- Seat for a temperature sensor on a diesel's charge-air pipe, between cooler and engine.
- The sensor's probe is 10 mm across and needs 12 mm of depth. It must come out without opening the air circuit.
- Pipe: mild steel, 101.6 mm outside, 4 mm wall, with a 20 mm hole through one side. The hole's middle is 82 mm from the pipe's mouth, and a rubber hose covers the first 49 mm.
- The air inside is at 2.5 bar and has passed the cooler.
- The pipe shakes with the engine.
- One per engine, 400 a year.

If the sensor is to come out while the pipe stays tight, it needs a blind pocket and not a through hole.

The boss is a plug 20 mm across and 18 mm long, turned, drilled and tapped from S235 bar, which welds to the pipe. The pocket is 10.2 mm across and 12 mm deep, which leaves a 4.9 mm wall and a 6 mm floor. The probe has 0.2 mm of play in it; a 10 mm pocket would leave none. Pressure pushes on the plug with only 0.25 × π / 4 × 20² = 79 N, so the weld round it is hardly loaded.

The plug is set 6 mm deep in the pipe's hole. Its floor then passes the 4 mm wall and stands 2 mm into the air stream, where it takes up heat from the air. The price is a slower reading than from a bare probe, and one that is drawn toward the temperature outside: the probe ends level with the pipe's outer face, and 12 of the boss's 18 mm stand in the open. Limits set on this reading must allow for the difference, which is still to be measured on a running engine.

The outer 12 mm stand clear of the pipe for the weld. The outer rim has a 0.5 mm chamfer. The pocket is masked when boss and pipe are powder coated, so that powder does not tighten it.

The pipe could shake the probe out of a plain pocket. The wall therefore has an M4 cross hole 5 mm below the outer end, for a set screw 5 mm long with thread lock. The screw has a flat end, so that it does not dent the probe and jam it in the pocket. The boss is welded on with this hole facing away from the hose, where the key has room. This thread is masked too.

The model, in build123d:

```python
"""Sensor boss. A blind pocket for an air temperature sensor, which a set screw holds."""

import math
from build123d import *

X, Y, Z = Vector(1, 0, 0), Vector(0, 1, 0), Vector(0, 0, 1)
CUT = Mode.SUBTRACT
AXES = {"X": X, "Y": Y, "Z": Z}


def spot(axis, u, v, along):
    """A point from its place along an axis and the two other coordinates, in the order x, y, z."""
    return Vector(*{"X": (along, u, v), "Y": (u, along, v), "Z": (u, v, along)}[axis])


def bent_line(points, radii, closed=False):
    """Straights through the points, with an arc of the given radius in each corner."""
    points, corners, edges = [Vector(p) for p in points], [], []
    for k, (p, r) in enumerate(zip(points, radii)):
        if r and (closed or 0 < k < len(points) - 1):
            a, b = (points[k - 1] - p).normalized(), (points[(k + 1) % len(points)] - p).normalized()
            half = math.acos(a.dot(b)) / 2
            corners.append((p + a * (r / math.tan(half)), p + (a + b).normalized() * (r / math.sin(half) - r), p + b * (r / math.tan(half))))
        else:
            corners.append((p,))
    for corner, following in zip(corners, corners[1:] + [corners[0] if closed else None]):
        if len(corner) == 3:
            edges.append(Edge.make_three_point_arc(*corner))
        if following and (following[0] - corner[-1]).length > 1e-6:
            edges.append(Edge.make_line(corner[-1], following[0]))
    return Wire(edges)


def rounds(axis, places, d, start, end, mode=Mode.ADD):
    """Round bosses of diameter d along an axis."""
    faces = [Face(Wire.make_circle(d / 2, Plane(spot(axis, *p, min(start, end)), z_dir=AXES[axis]))) for p in places]
    extrude(faces, abs(end - start), AXES[axis], mode=mode)


def holes(axis, places, d, start, end):
    rounds(axis, places, d, start, end, CUT)


CENTRE = [(0, 0)]


def turned(profile, at=(0, 0, 0), way=X, mode=Mode.ADD):
    """A body of revolution; each corner is (along, radius) or (along, radius, fillet)."""
    plane = Plane(at, z_dir=way)
    corners = [plane.from_local_coords((c[1], 0, c[0])) for c in profile]
    revolve(Face(bent_line(corners, [c[2] if len(c) > 2 else 0 for c in profile], True)), Axis(at, way), mode=mode)


def boss_outline(d, high):
    """The turned outside of a weld boss, from its free end."""
    return [(high, d / 2 - 0.5), (high - 0.5, d / 2), (0, d / 2)]


SENSOR_D = 20
SENSOR_H = 18
SENSOR_POCKET = (10.2, 12)
SENSOR_SCREW = (4, 5)  # M4, and how far its axis lies below the outer end

with BuildPart() as boss:
    turned([*boss_outline(SENSOR_D, SENSOR_H), (0, 0), (SENSOR_H, 0)], way=Z)
    holes("Z", CENTRE, SENSOR_POCKET[0], SENSOR_H - SENSOR_POCKET[1], SENSOR_H)
    holes("X", [(0, SENSOR_H - SENSOR_SCREW[1])], SENSOR_SCREW[0], 0, SENSOR_D)  # through one wall only

result = boss.part
```
